A worm wheel sets the torch angle on our welding carriage. Its housing is open on the side toward the arc. Design the part that shuts this opening and also supports the wheel's sleeve there.

Measure from the shoulder inside the opening, positive toward the wheel:

- The opening is 34 mm across, from the shoulder out to the housing's face at -18.5. Behind the shoulder the room is 32.5 mm wide.
- The wheel's face is at 3.5.
- The sleeve is 17.95 mm across and ends at -8.5.

The torch hangs far out on the shaft inside the sleeve. This loads the support with up to 185 N across the axis. The sleeve turns only 20 degrees, by hand, in grease. Spatter and dust must stay out, and the wheel should have hardly any end play. 400 a year; it is rarely taken apart.

Two jobs share one turned ring: a disc that closes the opening and a hub that carries the sleeve.

The disc is 4.5 mm thick and 34.06 mm across. It is pressed into the 34 mm opening against the shoulder, so it needs no screws and leaves no gap for spatter.

The hub is 22 mm across and runs from -7.5 to 3.4. That gives the 18 mm bore a length of 10.9 mm, where the disc alone would offer 4.5 mm. With its chamfers taken off, the pressure is 185 / (18 × 9.9) = 1 MPa, which anodised aluminium 6061-T6 stands for slow turns in grease.

The hub's inner end stops 0.1 mm short of the wheel and so limits its end play. The outer end stays inside the housing and 1 mm short of the sleeve's end.

Inner hub, press seat and bore are turned in one chucking, so that the bearing is true to the housing.

The model, in OpenSCAD:

```openscad
// Wheel cover. Z runs along the sleeve toward the wheel; the shoulder inside the opening lies at z = 103.5.

$fn = 96;

LEAD_IN = 0.5;
PLAY = 0.05;
PRESS = 0.03;

WORM_X = 112;
WORM_WHEEL_W = 10;
SLEEVE_D = 18;

// it shuts the wheel in, and is the sleeve's second bearing
COVER_D = 34;
COVER_XS = [99, 103.5];
COVER_HUB_D = 22;
COVER_START = 96;
COVER_CHAMFER = 0.3;

COVER_END = WORM_X - WORM_WHEEL_W / 2 - 2 * PLAY;
COVER_SEAT_R = COVER_D / 2 + PRESS;

// half section (r, z)
module cover_section() {
    bore_r = SLEEVE_D / 2;
    hub_r = COVER_HUB_D / 2;
    polygon([
        [bore_r, COVER_START + LEAD_IN],
        [bore_r + LEAD_IN, COVER_START],
        [hub_r, COVER_START],
        [hub_r, COVER_XS[0]],
        [COVER_SEAT_R, COVER_XS[0]],
        [COVER_SEAT_R, COVER_XS[1] - COVER_CHAMFER],
        [COVER_SEAT_R - COVER_CHAMFER, COVER_XS[1]],
        [hub_r, COVER_XS[1]],
        [hub_r, COVER_END],
        [bore_r + LEAD_IN, COVER_END],
        [bore_r, COVER_END - LEAD_IN]
    ]);
}

rotate_extrude() cover_section();
```
